Design the upper housing of a 1.0 kg floor robot, 200,000 a year (mm; z up from the floor, origin under the centre, front at -x). Six 2.6 × 8 screws from below hold it on towers at radius 145 (26, 90, 160, 200, 270, 334°), seating at z 54; it carries a front band of outer radius 160 with five tabs (100, 135, 180, 225, 260°), a 184 × 182 lid at x 21.5, z 66 to 70, with a 12 wide tab at y ±91, a 28.6 × 35.6 button at x -103 above a board with its top at z 59.7 and screws at y ±24.5, a 97 wide rear grille up to z 39, and a charge port at -69°, whose 26 wide board reaches radius 158.5 and is held down at z 13.2. Up to seven 1.2 mm wires a side run from the button's board over belts at z 53. A dust box (x -58 to 102, y ±60, top z 63.5; loops at x 14 to 30 reach y ±63.3, down to z 48.4) rests in it at z 41, its front part, to x -10, passing through to z 18; seals push the box up with 3.5 N, the fan's, 41 across, through the shelf at x 40, and a hand must lift it out.

The shell has to be a visible skin and a frame for its neighbours at once, so I mould it in ABS with 1.8 mm walls.

- The front wall stands back to radius 156.5, which leaves 3.5 mm for the band.
- The box's well hangs from the deck. Its shelf is 2.4 mm thick, because the melt enters there, at the shell's centre, and runs outwards. The sprue is drilled out as an 8 mm hole that the box hides.
- Two latches, 12 mm wide, rise beside the box and catch its top by 0.6 mm against the seals. Above z 47 they stand free, so a pull of about 12 N cams them open. The robot weighs only 9.8 N, so the other hand has to hold it down. The mould reaches their barbs through the shelf.
- Troughs 18 mm wide on both sides let fingers reach the box, and a notch 14 mm deep behind the lid lifts that.
- The charge port is open at the lower edge and its sides lean by 3°, so it needs no slide. The grille's opening, whose sides lean by only 1°, does.

CAD program (build123d, mm):

```python
"""Top shell."""

from functools import cache
from math import atan2, degrees, radians, tan
from build123d import *

DRAFT, PIN_DRAFT, SHUT_OFF = 1, 0.6, 3  # on walls, on pins, and where the mould's halves shut on each other
SKIN = 1.8  # wall of the shells
THIN = 1.5  # the dust box's cover, and the ribs that catch the band's tabs
RIB = 1.2
INNER_ROUND = 0.6
SHELL_ROUND = SKIN / 2
BIG_PILOT = 2.1
BIG_BOSS = 5.4
BODY_R, TOP_Z, UNDER_Z = 160, 70, 8
RIM_IN_R, RIM_ROUND, GROOVE_Z = 151.5, 1.4, 65.5
NOSE_R = 156.5  # the wall that stands back behind the front band
WALL_END_X = 14
DECK = (138, 138, 230, 106)  # half length, half width, radius of the sides, radius of the corners
DECK_SLOPE = 12
LID, LID_X, LID_GAP, LEDGE_Z = (92, 91, 260, 62), 21.5, 0.6, 66
NOTCH_END_X, NOTCH_WIDE, NOTCH_TAPER, NOTCH_ROUND, NOTCH_BLEND, NOTCH_Z = 128, 36, 9, 8, 1, 56
BUTTON = (14.3, 17.8, 90, 9.5)
BUTTON_X = -103
BUTTON_GAP = 0.3
GRILLE_WIDE = 97
GRILLE_TOP_Z = 39
PORT_ANGLE, PORT_WIDE, PORT_TOP_Z = -69, 9.5, 12  # opening for a micro-USB B plug
TAB_ANGLES = (100, 135, 180, 225, 260)
TAB_WIDE = 12
TAB_CATCH_Z = 52
DETENT_Y = LID[1] + 0.1
TOWER_R = 145
TOWER_ANGLES = (26, 90, 160, 200, 270, 334)
TOWER_TOP_Z = 54
FAN_X = 40
BIN_FRONT_X, BIN_STEP_X, BIN_REAR_X, BIN_HALF, BIN_ROUND = -58, -10, 102, 60, 20
BIN_LOW_Z = 18
SHELF_Z = 41
BIN_TOP_Z = 62
OUTLET_D = 30
OUTLET_BEVEL = 1
LATCH_X, LATCH_WIDE, LATCH_CATCH, LATCH_TOP_Z = 5, 12, 0.6, 67
SCOOP_Z, SCOOP_LONG, SCOOP_OUT, SCOOP_ROUND = 47, 72, 18, 13
SHELF_LOW_Z, SPRUE_HOLE = SHELF_Z - 2.4, 8  # the well's shelf is thicker than the shell, and leads the melt out from the sprue
GASKET_LAND = 4
BOARD_THICK = 1.6
BOARD_Z = 58.1
BOARD_SCREW_Y = 24.5
BOARD_TOP_Z = BOARD_Z + BOARD_THICK
SOCKET_HIGH = 4.8
CHARGE_EDGE_R = 158.5
CHARGE_WIDE = 26
CHARGE_Z = 11.6
TONGUE_WIDE = 10
WIRE_D = 1.2
COMB_X, COMB_Y, COMB_ANGLE, COMB_SLOTS, COMB_PITCH = -72, 82, 45, 7, 2.8
ADD, CUT, KEEP = Mode.ADD, Mode.SUBTRACT, Mode.INTERSECT
HERE = (Location(),)
DECK_UNDER_Z = TOP_Z - SKIN
TOWERS = [Rot(0, 0, a) * Pos(TOWER_R, 0) for a in TOWER_ANGLES]
FAN = Pos(FAN_X, 0)
PORT = Rot(0, 0, PORT_ANGLE)
BOARD_SCREWS = [Pos(0, side * BOARD_SCREW_Y) for side in (-1, 1)]
COMBS = {side: Pos(COMB_X, side * COMB_Y) * Rot(0, 0, side * COMB_ANGLE) for side in (-1, 1)}
PLUG_Z = BOARD_TOP_Z + SOCKET_HIGH / 2
LATCHES = [Pos(LATCH_X, 0) * Rot(0, 0, a) for a in (90, 270)]
LATCH_TIP_Z = BIN_TOP_Z + THIN + 0.02 + LATCH_CATCH
LAND_R = OUTLET_D / 2 + OUTLET_BEVEL + 0.5 + GASKET_LAND


def lean(high, draft=DRAFT):
    return high * tan(radians(draft))


def outline(*corners):
    """A polygon of (x, y) corners; a third figure rounds that corner."""
    with BuildSketch() as sketch:
        with BuildLine():
            Polyline([c[:2] for c in corners], close=True)
        make_face()
        for corner in corners:
            if len(corner) > 2:
                fillet(sketch.vertices().sort_by_distance(corner[:2])[0], corner[2])
    return sketch.face()


def oblong(x0, x1, wide, r=0, y=0):
    return outline(*[(x, y + side * wide / 2, *([r] if r else [])) for x, side in ((x0, -1), (x1, -1), (x1, 1), (x0, 1))])


def disc(d, bore=0):
    with BuildSketch() as sketch:
        Circle(d / 2)
        if bore:
            Circle(bore / 2, mode=CUT)
    return sketch.face()


def bowed(sizes, grow=0, x=0):
    """A square with bowed sides and round corners."""
    half_x, half_y, side_r, corner_r = (s + grow for s in sizes)
    with BuildSketch() as sketch:
        Rectangle(3 * half_x, 3 * half_y)
        for centre in ((half_x - side_r, 0), (side_r - half_x, 0), (0, half_y - side_r), (0, side_r - half_y)):
            with Locations(Pos(*centre) * Rot(0, 0, degrees(atan2(centre[1], centre[0])))):
                Circle(side_r, mode=KEEP)
        fillet(sketch.vertices(), corner_r)
    return Pos(x, 0) * sketch.face()


def drafted(face, z0, z1, draft=DRAFT):
    """The face at z0 drawn to z1, narrowing by the draft on its way."""
    way = (0, 0, 1 if z1 > z0 else -1)
    solid = extrude(Pos(0, 0, z0) * face, abs(z1 - z0), dir=way, mode=Mode.PRIVATE).solid()
    walls = [f for f in solid.faces() if abs(f.normal_at().Z) < 0.5]
    return solid.draft(walls, Plane((0, 0, z0), z_dir=way), draft) if draft else solid


def put(solid, mode=ADD, at=HERE):
    add([place * solid for place in at], mode=mode)


def pad(face, z0, z1, mode=ADD, at=HERE, draft=DRAFT):
    put(drafted(face, z0, z1, draft), mode, at)


def boss(d, z0, z1, mode=ADD, at=HERE, draft=DRAFT):
    """A round pad or pocket, d across at z0."""
    put(turned((0, z0), (d / 2, z0), (d / 2 - lean(abs(z1 - z0), draft), z1), (0, z1)), mode, at)


def hole(d, z0, z1, at=HERE):
    boss(d, z0, z1, CUT, at, draft=0)


def mouth(d, z, way, at=HERE, lead=0.3):
    """The lead-in of a hole that runs from z up (1) or down (-1)."""
    boss(d + 2 * lead, z, z + way * (lead + 0.1), CUT, at, draft=45)


def turned(*corners):
    """A section of (r, z) corners revolved about z."""
    return revolve(Plane.XZ * outline(*corners), Axis.Z, mode=Mode.PRIVATE).solid()


def across(wide, *corners):
    """A section of (x, z) corners drawn along y, wide in all."""
    return extrude(Plane.XZ * outline(*corners), wide / 2, both=True, mode=Mode.PRIVATE).solid()


def level(shape, z):
    return [e for e in shape.edges() if all(abs((e @ t).Z - z) < 1e-4 for t in (0, 0.4, 1))]


def rounded(solid, z, r):
    return solid.fillet(r, level(solid, z))


def pocket(face, z0, z1, at=HERE, r=INNER_ROUND, draft=DRAFT):
    """A drafted room whose floor at z1 runs into its walls with a radius."""
    put(rounded(drafted(face, z0, z1, draft), z1, r), CUT, at)


def round_root(builder, z, r=SHELL_ROUND):
    """Rounds the inside corner in which the last feature stands on the face at z."""
    fillet(level(builder.edges(Select.LAST), z), r)


def footed(wall, z, r=SHELL_ROUND):
    """A wall that stands on a floor at z, or hangs from a roof, with a radius round its root."""
    floor = drafted(disc(4 * BODY_R), z, z + (1 if wall.center().Z < z else -1), 0)
    with BuildPart() as foot:
        add(floor)
        add(wall)
        round_root(foot, z, r)
        add(floor, mode=CUT)
    return foot.part


def blade(x0, x1, wide, z0, z1):
    """The room for a blade of the mould that reaches from z0 to a barb at z1, and shuts on the other half."""
    return drafted(oblong(x0, x1, wide), z0, z1, SHUT_OFF)


def mirrored(corners):
    return [*corners, *[(-c[0], *c[1:]) for c in reversed(corners)]]


def bin_outline(grow, deep=False):
    """The dust box at its rim, or only its deep front part."""
    rear_x, rear_r = (BIN_STEP_X, 6) if deep else (BIN_REAR_X, BIN_ROUND)
    corners = ((BIN_FRONT_X - grow, -1, BIN_ROUND), (rear_x + grow, -1, rear_r), (rear_x + grow, 1, rear_r), (BIN_FRONT_X - grow, 1, BIN_ROUND))
    return outline(*[(x, side * (BIN_HALF + grow), r + grow) for x, side, r in corners])


def notch_outline(grow):
    """The finger notch, which narrows away from the lid."""
    half = lambda x: NOTCH_WIDE / 2 + grow - lean(x - LID_X - LID[0], NOTCH_TAPER)
    front, rear = BIN_REAR_X - 14, NOTCH_END_X + grow
    return outline(*[(x, side * half(x), NOTCH_ROUND + grow) for x, side in ((front, -1), (rear, -1), (rear, 1), (front, 1))])


def latch_blade(top_z):
    return blade(BIN_HALF - 3.5, BIN_HALF + 4, LATCH_WIDE - 1.6, SHELF_LOW_Z, top_z)


def latch_window(top_z):
    """The room under a latch's barb, which is open through the shelf."""
    return latch_blade(top_z) & drafted(oblong(BIN_HALF - 5, BIN_HALF + 0.7, LATCH_WIDE), SHELF_LOW_Z, top_z, PIN_DRAFT)


def comb(places, slots, root_z, wire_z):
    """A rib whose tapered slots pinch the wires of a lead."""
    way = 1 if wire_z > root_z else -1
    pad(oblong(-0.6, 0.6, (slots + 1) * COMB_PITCH), root_z, wire_z + way * 3, at=places, draft=PIN_DRAFT)
    gaps = [place * Pos(0, (k - (slots - 1) / 2) * COMB_PITCH) for place in places for k in range(slots)]
    pad(oblong(-2, 2, WIRE_D + 2 * lean(3, 2)), wire_z + way * 3, wire_z - way * 3, CUT, gaps, 2)


def wall_r(z, r=BODY_R):
    return r - lean(z - UNDER_Z)


def rim_section(low_z, inside_z):
    """The side wall and the raised rim, as a solid ring."""
    return turned((wall_r(low_z), low_z), (wall_r(TOP_Z), TOP_Z, RIM_ROUND), (RIM_IN_R, TOP_Z, RIM_ROUND),
                  (RIM_IN_R - lean(TOP_Z - inside_z, 2), inside_z), (RIM_IN_R, inside_z - 0.1), (RIM_IN_R, low_z))


def rim_half(end_x, way):
    """All that lies behind (1) or before (-1) a gap, with the draft and the round edge of the rim's end."""
    return across(4 * BODY_R, (end_x, 0), (end_x + way * lean(TOP_Z, 0.6), TOP_Z + 0.1, RIM_ROUND), (way * 2 * BODY_R, TOP_Z + 0.1), (way * 2 * BODY_R, 0))


def grille_outline(grow, low_z):
    """The grille's opening seen from behind, drawn through the rear wall."""
    half, top = GRILLE_WIDE / 2 + grow, GRILLE_TOP_Z + grow
    return Pos(BODY_R - 10, 0) * Rot(0, 0, 90) * across(30, *mirrored([(half + lean(top - low_z), low_z), (half, top, 3)]))


def scoop(grow):
    """The two finger scoops beside the dust box, as one trough."""
    plan = oblong(-SCOOP_LONG / 2 - grow, SCOOP_LONG / 2 + grow, 2 * (BIN_HALF + SCOOP_OUT + grow), SCOOP_ROUND + grow)
    return rounded(drafted(plan, LEDGE_Z, SCOOP_Z - grow), SCOOP_Z - grow, 4 + grow)


def well_walls():
    """The dust box's well down to its shelf, with the scoops blended into it."""
    with BuildPart() as well:
        pad(bin_outline(1 + SKIN), LEDGE_Z, SHELF_LOW_Z)
        put(scoop(SKIN))
        fillet(well.edges(Select.NEW).filter_by(lambda e: e.center().Z < LEDGE_Z - 1), RIB)
    return well.part


@cache
def top_shell_moulding():
    with BuildPart() as shell:
        # Rear wall and rim, ending at the two gaps
        put(rim_section(UNDER_Z, GROOVE_Z))
        put(rim_half(WALL_END_X, 1), KEEP)
        # Front wall, groove floor and raised deck
        put(turned((0, UNDER_Z), (NOSE_R, UNDER_Z), (wall_r(GROOVE_Z, NOSE_R), GROOVE_Z, 0.6), (0, GROOVE_Z)))
        put(rounded(drafted(bowed(DECK), GROOVE_Z, TOP_Z, DECK_SLOPE), TOP_Z, 1.2))
        # Room inside
        channel = turned((RIM_IN_R + SKIN, GROOVE_Z - SKIN), (RIM_IN_R + SKIN + 0.2, DECK_UNDER_Z, SHELL_ROUND),
                         (wall_r(DECK_UNDER_Z) - SKIN, DECK_UNDER_Z, SHELL_ROUND), (BODY_R - SKIN, UNDER_Z), (RIM_IN_R, UNDER_Z), (RIM_IN_R, GROOVE_Z - SKIN))
        channel &= drafted(oblong(WALL_END_X + SKIN + 0.1, 3 * BODY_R, 4 * BODY_R), UNDER_Z, TOP_Z)
        ends = [channel.edges().sort_by_distance((WALL_END_X, side * BODY_R, TOP_Z / 2))[0] for side in (-1, 1)]
        put(channel.fillet(INNER_ROUND, ends), CUT)
        pocket(disc(2 * (NOSE_R - SKIN)), UNDER_Z, GROOVE_Z - SKIN, r=SHELL_ROUND)
        pocket(bowed(DECK, -1.5), GROOVE_Z - SKIN, DECK_UNDER_Z, r=SHELL_ROUND, draft=DECK_SLOPE)
        # Lid recess, dust box well, finger scoops and finger notch: their walls, then their rooms
        pad(bowed(LID, LID_GAP + SKIN, LID_X), DECK_UNDER_Z, LEDGE_Z - SKIN)
        round_root(shell, DECK_UNDER_Z)
        put(well_walls())
        round_root(shell, LEDGE_Z - SKIN)
        skirt = drafted(bin_outline(1 + SKIN - lean(LEDGE_Z - SHELF_LOW_Z), deep=True), SHELF_LOW_Z, BIN_LOW_Z + 8)
        put(skirt)
        put(footed(skirt, SHELF_LOW_Z) & drafted(oblong(BIN_STEP_X - 6, 0, 2 * BIN_HALF), SHELF_LOW_Z, BIN_LOW_Z))
        put(rounded(drafted(notch_outline(SKIN), TOP_Z - 1, NOTCH_Z - SKIN, 4), NOTCH_Z - SKIN, 6 + SKIN))
        fillet(shell.edges(Select.NEW).filter_by(lambda e: e.center().X < BIN_REAR_X + 6), INNER_ROUND)
        put(rounded(drafted(notch_outline(0), TOP_Z, NOTCH_Z, 4), NOTCH_Z, 6), CUT)
        fillet(shell.faces().filter_by(Plane.XY).sort_by_distance((0, 0, TOP_Z))[0].inner_wires()[0].edges(), NOTCH_BLEND)
        pocket(bowed(LID, LID_GAP, LID_X), TOP_Z, LEDGE_Z, r=LID_GAP - 0.1)
        pocket(bin_outline(1), LEDGE_Z, SHELF_Z, r=SHELL_ROUND)
        pad(bin_outline(1, deep=True), LEDGE_Z, BIN_LOW_Z, CUT)
        put(scoop(0), CUT)
        hole(2 * LAND_R + 4, SHELF_Z, SHELF_LOW_Z, [FAN])
        # Two sprung latches hold the dust box down on its gaskets; a pull of about 12 N cams them open
        seat_z = LATCH_TIP_Z - LATCH_CATCH
        pad(oblong(BIN_HALF + 0.15, BIN_HALF + 2.3, LATCH_WIDE), SHELF_Z, LATCH_TOP_Z, at=LATCHES, draft=PIN_DRAFT)
        put(latch_window(seat_z), CUT, LATCHES)
        barb = across(LATCH_WIDE, (BIN_HALF + 0.7, seat_z - 0.7), (BIN_HALF - LATCH_CATCH, LATCH_TIP_Z),
                      (BIN_HALF - LATCH_CATCH, LATCH_TIP_Z + 0.5), (BIN_HALF + 0.5, LATCH_TOP_Z), (BIN_HALF + 0.7, LATCH_TOP_Z))
        put(barb & latch_blade(LATCH_TOP_Z), at=LATCHES)
        # Button opening with its bevel, grille opening and charge port
        pad(bowed(BUTTON, BUTTON_GAP, BUTTON_X), DECK_UNDER_Z, TOP_Z, CUT, draft=0)
        pad(bowed(BUTTON, BUTTON_GAP + 0.6, BUTTON_X), TOP_Z, TOP_Z - 0.8, CUT, draft=45)
        put(grille_outline(0, UNDER_Z - 1), CUT)
        pad(oblong(BODY_R - 4, BODY_R + 2, PORT_WIDE), UNDER_Z, PORT_TOP_Z, CUT, [PORT], draft=SHUT_OFF)
        pad(oblong(BODY_R - 4, CHARGE_EDGE_R + 0.35, TONGUE_WIDE + 2.4), UNDER_Z, CHARGE_Z + BOARD_THICK + 0.3, CUT, [PORT])
        # Bosses for the shell screws and the main board, and ribs that hold the charge board down
        boss(BIG_BOSS + 0.4, GROOVE_Z - SKIN, TOWER_TOP_Z, at=TOWERS)
        boss(BIG_PILOT, TOWER_TOP_Z, GROOVE_Z - SKIN, CUT, TOWERS, PIN_DRAFT)
        board_bosses = [Pos(BUTTON_X, 0) * p for p in BOARD_SCREWS]
        boss(BIG_BOSS, DECK_UNDER_Z, BOARD_TOP_Z, at=board_bosses)
        boss(BIG_PILOT, BOARD_TOP_Z, DECK_UNDER_Z, CUT, board_bosses, PIN_DRAFT)
        mouth(BIG_PILOT, TOWER_TOP_Z, 1, TOWERS)
        mouth(BIG_PILOT, BOARD_TOP_Z, 1, board_bosses)
        for side in (-1, 1):
            rib = drafted(oblong(RIM_IN_R - 4, BODY_R + 2, 2, y=side * (CHARGE_WIDE / 2 - 1.5)), DECK_UNDER_Z + 0.5, CHARGE_Z + BOARD_THICK, 0.5)
            put(rib & turned((0, UNDER_Z), (BODY_R - 1, UNDER_Z), (wall_r(TOP_Z) - 1, TOP_Z - 1), (RIM_IN_R + 1, TOP_Z - 1),
                             (RIM_IN_R + 1, GROOVE_Z - 1), (0, GROOVE_Z - 1)), at=[PORT])
        # Slots and catch ribs for the tabs of the band and the lid
        tabs = [Rot(0, 0, a) for a in TAB_ANGLES]
        pad(oblong(RIM_IN_R - 0.6 - THIN, RIM_IN_R - 0.4, TAB_WIDE), GROOVE_Z - SKIN, TAB_CATCH_Z, at=tabs)
        pad(oblong(RIM_IN_R - 0.4, RIM_IN_R + 2, TAB_WIDE + 0.6), GROOVE_Z, GROOVE_Z - SKIN - SHELL_ROUND, CUT, tabs, draft=0)
        lid_tabs = [Pos(LID_X, 0) * Rot(0, 0, a) for a in (90, 270)]
        pad(oblong(DETENT_Y, DETENT_Y + SKIN, TAB_WIDE), LEDGE_Z - SKIN, TAB_CATCH_Z, at=lid_tabs)
        pad(oblong(DETENT_Y - 4, DETENT_Y, TAB_WIDE + 1), LEDGE_Z, LEDGE_Z - SKIN, CUT, lid_tabs, draft=0)
        # Two combs hold the leads above the belts
        comb(list(COMBS.values()), COMB_SLOTS, DECK_UNDER_Z, PLUG_Z)
    return shell.part


with BuildPart() as shell:
    add(top_shell_moulding())
    # The sprue stands in the middle of the shell, near the front of the well's shelf, and is drilled out
    hole(SPRUE_HOLE, SHELF_Z, SHELF_LOW_Z)

result = shell.part
```
